A servo motor turns a robot's base through this gear, and 400 are needed a year. Measured from the motor's mounting face, its 16 mm shaft runs from a 20 mm shoulder at 18 mm to its end at 52 mm, with a 5 × 25 mm key and an M6 thread in the end. The mating gear has 73 teeth of module 2, 20° pressure angle, between 37 and 53 mm, on an axis 100 mm away. The gear goes in with its motor through a 66 mm bore, and must come off the shaft again for service. It runs in grease at up to 4,250 rpm and carries 16 N m when the motor's brake closes; a 32.5 to 1 reducer follows the mesh.

The axis distance fixes the tooth count: 100 mm at module 2 makes 100 teeth in all, so this gear has 27. Its 58 mm tip circle passes the 66 mm bore with 4 mm to spare all round.

At 16 N m the tooth force is 16 / 0.027 = 593 N, about 53 N/mm² at the root over a 16 mm face. Strength is therefore easy, and case-hardened 16MnCr5 is chosen for wear. The teeth are hobbed before hardening and thinned by 0.05 mm, which leaves room for distortion; the reducer divides that play by 32.5.

A plain 32 mm hub fills the distance from the shaft's shoulder to the teeth. The bore is ground to 16.02 mm after hardening, so the gear slides on over its key. It ends 1 mm beyond the shaft, so a washer and the end screw clamp it against the shoulder, and it comes off without a press.

CAD program (CadQuery, mm):

```python
"""J1 pinion."""

import math
import cadquery as cq

LEAD_IN = 0.5
LARGE_END = 16
LARGE_SHOULDER = 18
LARGE_KEY = (5, 25)
J1_PINION = (2, 27, 0.025)  # module, teeth, thinned
J1_FACE = 16
PEDESTAL_HIGH = 215
J1_WHEEL_LOW = 77
PAD_Z = 345


def polar(radius, angle):
    return (radius * math.cos(math.radians(angle)), radius * math.sin(math.radians(angle)))


def tip_d(gear):
    module, teeth, _ = gear
    return module * (teeth + 2)


def tooth_gaps(gear, low, high):
    """What the hob takes from a blank: involute gaps of 20 degrees, with a tooth on +x."""
    module, teeth, thinned = gear
    pitch = module * teeth / 2
    base, root, tip = pitch * math.cos(math.radians(20)), pitch - 1.25 * module, pitch + 1.25 * module
    involute = lambda r: math.tan(a := math.acos(min(base / r, 1))) - a
    half = lambda r: math.degrees((math.pi + 2 * thinned) * module / (4 * pitch) + involute(r) - involute(pitch))
    foot = max(base, root + 0.3 * module)
    radii = [foot + (tip - foot) * share for share in (0, 0.1, 0.3, 0.6, 1)]
    left, right = [[polar(r, side * half(r)) for r in radii] for side in (1, -1)]
    cutter = (
        cq.Workplane("XY", origin=(0, 0, low))
        .moveTo(*polar(root, half(foot) * 0.7))
        .lineTo(*left[0])
        .spline(left[1:], includeCurrent=True)
        .lineTo(*right[-1])
        .spline(right[-2::-1], includeCurrent=True)
        .lineTo(*polar(root, -half(foot) * 0.7))
        .close()
        .extrude(high - low)
    )
    return [cutter.rotate((0, 0, 0), (0, 0, 1), (k + 0.5) * 360 / teeth) for k in range(teeth)]


def key_depths(key):
    """DIN 6885: how deep a key lies in its shaft and in its hub."""
    return {2: (1.2, 1), 3: (1.8, 1.4), 5: (3, 2.3), 6: (3.5, 2.8)}[key[0]]


def hub_keyway(d, low, high, key):
    return cq.Workplane("XY", origin=(0, 0, low)).box(d / 2 + key_depths(key)[1], key[0], high - low, centered=(False, True, False))


J1_MOTOR_TEETH = PAD_Z - PEDESTAL_HIGH - J1_WHEEL_LOW  # from the motor's face to the teeth's far end

low, step, high = LARGE_SHOULDER, J1_MOTOR_TEETH - J1_FACE, J1_MOTOR_TEETH
bore_d = LARGE_END + 0.02
bore, hub, tip = bore_d / 2, 32 / 2, tip_d(J1_PINION) / 2

# the turned blank, with its edges chamfered
result = (
    cq.Workplane("XZ")
    .polyline([
        (bore + LEAD_IN, low),
        (hub - LEAD_IN, low),
        (hub, low + LEAD_IN),
        (hub, step),
        (tip - LEAD_IN, step),
        (tip, step + LEAD_IN),
        (tip, high - LEAD_IN),
        (tip - LEAD_IN, high),
        (bore + LEAD_IN, high),
        (bore, high - LEAD_IN),
        (bore, low + LEAD_IN),
    ])
    .close()
    .revolve(360, (0, 0, 0), (0, 1, 0))
)

for gap in tooth_gaps(J1_PINION, step, high):
    result = result.cut(gap)

result = result.cut(hub_keyway(bore_d, low, high, LARGE_KEY))
```
